A video antenna with a 3.5 mm stem stands at the tail of a quadcopter, leaning back 40 degrees, and should push in and pull out by hand while its lead runs forward to the boards. The holder fits on two posts 5 mm across and 16 mm apart, in the 13 mm of height left beneath the top plate; taking the midpoint between the posts as datum, that plate's rear edge is hollowed to a 5 mm radius about a point 4.4 mm behind it, and propellers of 66 mm radius turn about axes 29 mm behind it and 73.6 mm to each side, at about the same height. It must not screen the signal, and 500 are needed a year.

Propellers leave little room, so the body is only 16.8 mm wide with 2 mm rounded edges, which clears the discs by 1.5 mm. At 12.4 mm high it fits under the top plate with 0.6 mm to spare.

Two sleeves slide down the posts on 5.2 mm bores. Three ribs at the top of each, 4.95 mm across, grip over a 1 mm band, so it does not bind all the way down.

A 7.2 mm mast leans back 40° and rises through the hollow in the top plate's edge. Its 4.2 mm bore runs through to the front face for the lead, and the stem slides freely in it. Three narrow ribs at the mouth close to 3.45 mm and hold the stem. PETG hardly stretches, so a slit 0.6 mm wide and 8.5 mm long lets the mouth spring open.

PETG is transparent to radio. The piece prints upright on its sleeves, and a 40° lean needs no support.

The part in FreeCAD (millimetres):

```python
"""Antenna holder."""

import FreeCAD as App
import Part
from FreeCAD import Vector
from math import asin, atan2, cos, hypot, sin, tau

REAR_POST = (38.8, 8)
POST_D = 5
RIB_LEAD = 0.6
SLEEVE_D, SLEEVE_BORE = 7.4, POST_D + 0.2
SLEEVE_GRIP, SLEEVE_BAND = 0.05, 1  # a sleeve slides down its post, and only a band of short ribs at its top grips
BORE_RIBS, BORE_RIB_ARC = 3, 40
ANTENNA_H, ANTENNA_W, ANTENNA_R = 12.4, 16.8, 2
ANTENNA_SIDE = [(0.5, 0, 0), (6, 0, 0), (9.4, 8.1, 3.6), (0.5, ANTENNA_H - 0.4, 0)]
MAST_TIP, MAST_LEAN, MAST_L, MAST_D = (11.5, 21), 40, 14, 7.2
STEM_D, STEM_GRIP, MAST_BORE = 3.5, 0.05, 4.2  # a 3.5 mm antenna stem slides freely in the bore
MAST_BAND, MAST_RIB_ARC, MAST_RIB_LEAD = 1, 20, 1  # only three narrow ribs at the mouth grip it
MAST_SLIT_W, MAST_SLIT_L = 0.6, 8.5  # TPU would stretch; in PETG a slit on the tail side lets the mouth spring open
SIDES = (-1, 1)


def pair(point):
    return [Vector(point[0], side * point[1], 0) for side in SIDES]


def outline(circles):
    """The face inside a row of circles and their tangents, taken anticlockwise. Radius 0 is a sharp corner."""
    following = circles[1:] + circles[:1]
    headings = [atan2(v - y, u - x) + asin((r - s) / hypot(u - x, v - y)) for (x, y, r), (u, v, s) in zip(circles, following)]

    def touch(circle, heading):
        return Vector(circle[0] + circle[2] * sin(heading), 0, circle[1] - circle[2] * cos(heading))

    edges = []
    for circle, after, come, go in zip(circles, following, headings[-1:] + headings, headings):
        if circle[2]:
            turn = (go - come) % tau
            edges.append(Part.Arc(touch(circle, come), touch(circle, come + turn / 2), touch(circle, go)).toShape())
        edges.append(Part.makeLine(touch(circle, go), touch(after, go)))
    return Part.Face(Part.Wire(edges))


def ribbed_bore(d, height, ribs_d, band, arc=BORE_RIB_ARC, lead=RIB_LEAD):
    """The room inside a tube with a band of ribs at its top, ramped at both ends. No rib stands on the +x side."""
    root, tip = d / 2 + 0.1, ribs_d / 2
    points = [(root, height - band - 2 * lead), (root, height), (tip, height - lead), (tip, height - lead - band)]
    profile = Part.Face(Part.makePolygon([Vector(x, 0, z) for x, z in points + points[:1]]))
    rib = profile.revolve(Vector(0, 0, 0), Vector(0, 0, 1), arc)
    ribs = [rib.rotated(Vector(0, 0, 0), Vector(0, 0, 1), 180 - arc / 2 + i * 360 / BORE_RIBS) for i in range(BORE_RIBS)]
    return Part.makeCylinder(d / 2, height).cut(ribs)


def sleeve_bore(height):
    return ribbed_bore(SLEEVE_BORE, height, POST_D - SLEEVE_GRIP, SLEEVE_BAND)


def slab(side_view, width, radius):
    """A side view drawn out evenly across the centre line, with the edges of both faces rounded."""
    solid = outline(side_view).translated(Vector(0, -width / 2, 0)).extrude(Vector(0, width, 0))
    rims = [e for e in solid.Edges if abs(abs(e.CenterOfMass.y) - width / 2) < 1e-4]
    return solid.makeFillet(radius, rims)


tip = App.Placement(Vector(MAST_TIP[0], 0, MAST_TIP[1]), App.Rotation(Vector(0, 1, 0), MAST_LEAN)).toMatrix()
block, bore = slab(ANTENNA_SIDE, ANTENNA_W, ANTENNA_R), sleeve_bore(ANTENNA_H)
mast_bore = ribbed_bore(MAST_BORE, 2 * MAST_L, STEM_D - STEM_GRIP, MAST_BAND, MAST_RIB_ARC, MAST_RIB_LEAD)
mast_bore = mast_bore.translated(Vector(0, 0, -2 * MAST_L))
mast = Part.makeCylinder(MAST_D / 2, MAST_L, Vector(0, 0, -MAST_L))
slit = Part.makeBox(MAST_D / 2 + MAST_SLIT_W, MAST_SLIT_W, MAST_SLIT_L, Vector(0, -MAST_SLIT_W / 2, -MAST_SLIT_L))

part = block.fuse(mast.transformed(tip)).removeSplitter()
part = part.cut(slit.transformed(tip)).cut(mast_bore.transformed(tip))

posts = pair((0, REAR_POST[1]))
part = part.fuse([Part.makeCylinder(SLEEVE_D / 2, ANTENNA_H, post) for post in posts]).removeSplitter()
part = part.cut([bore.translated(post) for post in posts])

result = part.removeSplitter()
Part.show(result)
```
